The front wheels of a sheet cart turn freely, each on a fixed pin between two upright cheeks. The cheeks are 15 mm thick with 90 mm between them, and their holes are reamed to 25 mm in line. From the middle outward, the wheel has two 6205 bearings (bore 25, width 15) with their outer faces 28 mm from the centre. Spacers fill the rest, so inner rings and spacers together make up the full 90 mm. The pin has to carry the wheel, and with it the cheeks must be drawn tight onto that stack. It goes in from one side. A wheel carries 8.8 kN, or 17.7 kN when an uneven rail leaves the cart on two wheels. Make 160 a year.

A headed pin with a screw and washer at its far end carries the wheel and clamps the stack in one. It is turned from C45 bar and blackened. The shank is 24.96 mm, so it slides through the reamed cheeks and the bearings.

Each bearing sits 20.5 mm from the middle and each cheek's centre 52.5 mm, a lever of 32 mm. At 8.8 kN the moment is 4.4 × 32 = 141 N·m, or 92 MPa. On two wheels it is 185 MPa, which C45 takes without yielding.

The head is 36 mm across and 6 mm thick, so it bears on the cheek around the hole. The shank is 119 mm long against 120 mm over the cheeks. The washer therefore presses on the cheek and not on the pin's end. An M10 thread, 25 mm deep, takes the screw, and a 1 mm chamfer leads the pin in.

CAD program (OpenSCAD, mm):

```openscad
// Cart pin.

$fn = 96;

PLAY = 0.04;
CHEEK_GAP = 90;
CHEEK_T = 15;
CART_PIN_D = 25;
CART_PIN = [CHEEK_GAP + 2 * CHEEK_T - 1, [36, 6], 10];

// A round piece from its half section, as [diameter, z].
module turned(profile) {
    rotate_extrude()
        polygon([for (p = profile) [p[0] / 2, p[1]]]);
}

// A fixed axle, z = 0 under its head; a screw and a washer on the tapped end clamp the stack.
module axle(d, length, head, thread) {
    shank_d = d - PLAY;
    head_d = head[0];
    head_h = head[1];
    depth = 2.5 * thread;

    turned([
        [0, head_h], [head_d - 2, head_h], [head_d, head_h - 1], [head_d, 0],
        [shank_d, 0], [shank_d, 1 - length], [shank_d - 2, -length],
        [thread, -length], [thread, depth - length], [0, depth - length]
    ]);
}

axle(CART_PIN_D, CART_PIN[0], CART_PIN[1], CART_PIN[2]);
```
